Two skins meet on the side of a warehouse vehicle, a 4 mm aluminium band below and a 3.5 mm plastic cover above, and one part has to hold both to the base plate. Taking the band's outer face as y = 0 and the floor as z = 0, the base's top lies at z = 32 with two M5 threads at y = −22; the band's screws are M4 at z = 53, the cover's are M5 at z = 78, every pair is 30 mm apart, and the cover, flush with the band on the inside, leans inward by 3° from z = 67 up. People may shove the cover with 200 N, and it comes off for service; 2,000 parts a year.

An angle of 5 mm S235 reaches all three pairs of screws. It is laser-cut, bent, tapped and zinc-plated. The thickness comes from the threads: 5 mm gives an M5 screw six turns, so no loose nuts sit behind a closed skin when the cover is refitted.

The foot runs inward to y = −29 and has 5.5 mm clearance holes, which let the bracket shift a little before it is tightened. The upright stands against the band's inner face. From z = 67 it leans 3° with the cover, so the plastic lies flat on the steel and is not bent by its screws. It ends at z = 90, 12 mm above them.

At 50 mm wide, a 200 N shove at the cover's screws bends the foot's corner with 200 × 44 = 8.8 N m. Over 50 × 5² / 6 = 208 mm³ that is 42 MPa.

The part in FreeCAD (millimetres):

```python
"""Cover bracket. x points out of the body, and the band's face lies at x = 0."""

import math
import FreeCAD as App
import Part
from FreeCAD import Vector

HALF_W = 320
BAND_TOP = 67
BAND_T = 4
BAND_SCREW_Z = 53
SIDE_SCREW_PITCH, COVER_SCREW_Z = 30, 78
WALL = 3.5
COVER_IN = BAND_T - WALL  # cover and band are flush inside
DRAFT, KNEE_Z, LEAN = 3, 177, 16
BASE_Z, BASE_T = 24, 8
BASE_TOP = BASE_Z + BASE_T
BRACKET_T, BRACKET_W, BRACKET_TOP, BRACKET_TOE, BRACKET_SCREW_Y = 5, 50, 90, 291, 298


def sin(a):
    return math.sin(math.radians(a))


def cos(a):
    return math.cos(math.radians(a))


def tan(a):
    return math.tan(math.radians(a))


def wall_inset(z, depth=0):
    """How far inside the band's face the cover lies at height z, depth under its skin."""
    return COVER_IN + max((z - BAND_TOP) * tan(DRAFT) + depth / cos(DRAFT), (KNEE_Z - BAND_TOP) * tan(DRAFT) + (z - KNEE_Z) * tan(LEAN) + depth / cos(LEAN))


CLEAR = {3: 3.4, 4: 4.5, 5: 5.5, 6: 6.6, 8: 9, 10: 11}


def holes(points, d, z0=-500, z1=500):
    return [Part.makeCylinder(d / 2, z1 - z0, Vector(p[0], p[1], z0)) for p in points]


def bent_sheet(line, t, r, width):
    """Sheet along a middle line in the xz plane, bent to the left with the inside radius r."""
    points = [Vector(x, -width / 2, z) for x, z in line]
    dirs = [(b - a).normalize() for a, b in zip(points, points[1:])]
    normals = [Vector(-d.z, 0, d.x) for d in dirs]
    radius = r + t / 2

    def skin(offset):
        curves = []
        start = points[0] + normals[0] * offset
        for i, corner in enumerate(points[1:-1]):
            setback = radius * math.tan(dirs[i].getAngle(dirs[i + 1]) / 2)
            centre = corner - dirs[i] * setback + normals[i] * radius
            a = corner - dirs[i] * setback + normals[i] * offset
            b = corner + dirs[i + 1] * setback + normals[i + 1] * offset
            middle = centre + (corner - centre).normalize() * (radius - offset)
            curves += [Part.LineSegment(start, a), Part.Arc(a, middle, b)]
            start = b
        curves.append(Part.LineSegment(start, points[-1] + normals[-1] * offset))
        return curves

    inside, outside = skin(t / 2), skin(-t / 2)
    top = Part.LineSegment(inside[-1].EndPoint, outside[-1].EndPoint)
    toe = Part.LineSegment(outside[0].StartPoint, inside[0].StartPoint)
    outline = inside + [top] + outside[::-1] + [toe]
    profile = Part.Face(Part.Wire([c.toShape() for c in outline]))
    return profile.extrude(Vector(0, width, 0))


BRACKET_LINE = [(BRACKET_TOE - HALF_W, BASE_TOP + BRACKET_T / 2), (-BAND_T - BRACKET_T / 2, BASE_TOP + BRACKET_T / 2), (-BAND_T - BRACKET_T / 2, BAND_TOP - 0.1),
                (-BAND_T - BRACKET_T / 2 - (BRACKET_TOP - BAND_TOP) * tan(DRAFT), BRACKET_TOP - 0.1)]
BRACKET_HOLES = [(BRACKET_SCREW_Y - HALF_W, s * SIDE_SCREW_PITCH / 2) for s in (-1, 1)]


def bracket_threads():
    """The threads of the screws that come through band and cover, drilled from the outer skin."""
    threads = []
    for y in (-SIDE_SCREW_PITCH / 2, SIDE_SCREW_PITCH / 2):
        threads.append(Part.makeCylinder(4 / 2, BAND_T + BRACKET_T + 1, Vector(0, y, BAND_SCREW_Z), Vector(-1, 0, 0)))
        threads.append(Part.makeCylinder(5 / 2, WALL + BRACKET_T + 1, Vector(-wall_inset(COVER_SCREW_Z), y, COVER_SCREW_Z),
                                         Vector(-cos(DRAFT), 0, -sin(DRAFT))))
    return threads


bracket = bent_sheet(BRACKET_LINE, BRACKET_T, BRACKET_T, BRACKET_W)
for tool in holes(BRACKET_HOLES, CLEAR[5]) + bracket_threads():
    bracket = bracket.cut(tool)

result = bracket
Part.show(result)
```
